- Carries two horizontal rests, on which a wheelchair's rear wheels stand, from the foot of a stair climber's column.
- Datum: a cross axis through the column's two side plates, and the machine's middle plane.
- Side plates: 3 mm steel, from 67 to 70 mm either side of the middle, each with a 22.3 mm hole on the axis. This part will be welded there.
- Rests: 22 mm tubes parallel to the axis, 142.5 mm behind it and 107.3 mm below, from 162 to 312 mm out on each side; welded on.
- Load: 570 N on each rest, backward and down at 45 degrees, as far as 280 mm from the middle.
- Indoor and damp outdoor use; it gets painted with the column.
- 600 machines a year, one in each.

One tube runs through both side plates and bends back to a rest at each end. Two separate arms would put their whole bending moment into the 3 mm plates; in a single bow the two sides balance through the middle. But both plates have to slide on over a bend, where a tube bent this tightly goes oval by some 3 to 5%. That makes it 22.3 to 22.6 mm wide, and it jams in the plates' 22.3 mm holes. The plates' designer is therefore asked to cut these to 23 mm; the weld still bridges the gap of 0.5 mm a side.

The load lies nearly along the legs, so its offset sideways counts most: 564 N × 0.21 m = 118 N m at the plate. A 22 × 3 mm tube has a section modulus of 753 mm³, which gives 157 MPa, less than half the yield of S355. A 2 mm wall would give 205 MPa.

The bends have a 50 mm radius and turn 82 degrees, not 90. The legs splay outward and meet the rests 181 mm out, to clear their inner ends and let the weld run all round. At 84 degrees a leg's edge would come within 1.5 mm of the rest's end, and a 3 mm fillet doesn't fit there; 82 degrees leave 6 mm. The ends are coped to the rests' 22 mm.

CAD program (FreeCAD, mm):

```python
"""Arm. One bow through both cheeks; z runs across the column, x toward the wheel rests, to which its ends are coped."""

import math
import FreeCAD as App
import Part
from FreeCAD import Vector

PIVOT = (0, 196)
LEAN = 41.5
TUBE_D = 22
ARM_WALL = 3
ARM_ROOT, ARM_ELBOW, ARM_STRAIGHT, ARM_R, ARM_BEND = (54, 6), (-179, 129), 112, 50, 82


def polar(centre, radius, angle):
    return (centre[0] + radius * math.cos(math.radians(angle)), centre[1] + radius * math.sin(math.radians(angle)))


def slanted(origin, angle, along, across):
    """A point so far along a line at that angle, and so far to its left."""
    return polar(polar(origin, along, angle), across, angle + 90)


def uw(u, w):
    """A point of the latched column."""
    return slanted(PIVOT, 180 - LEAN, u, -w)


ARM_REACH = math.dist(uw(*ARM_ROOT), ARM_ELBOW)
ARM_LEG = (ARM_REACH - ARM_R * (1 - math.cos(math.radians(ARM_BEND)))) / math.sin(math.radians(ARM_BEND)) - 4

# the tube's section, at the upper end of the straight
top = Vector(0, 0, ARM_STRAIGHT)
outer = Part.Face(Part.Wire(Part.makeCircle(TUBE_D / 2, top)))
inner = Part.Face(Part.Wire(Part.makeCircle(TUBE_D / 2 - ARM_WALL, top)))
section = outer.cut(inner).Faces[0]

straight = section.extrude(Vector(0, 0, -2 * ARM_STRAIGHT))

bend_centre = Vector(ARM_R, 0, ARM_STRAIGHT)
bend = section.revolve(bend_centre, Vector(0, 1, 0), ARM_BEND)

leg_x, leg_z = polar((0, 0), ARM_LEG, 90 - ARM_BEND)
leg = section.rotated(bend_centre, Vector(0, 1, 0), ARM_BEND).extrude(Vector(leg_x, 0, leg_z))

# the other side is the same, mirrored across the column
other_side = [part.mirror(Vector(0, 0, 0), Vector(0, 0, 1)) for part in (bend, leg)]
arm = straight.multiFuse([bend, leg] + other_side).removeSplitter()

# cope the ends
arm = arm.cut(Part.makeCylinder(TUBE_D / 2, 2000, Vector(ARM_REACH, 0, -1000)))

result = arm
Part.show(result)
```
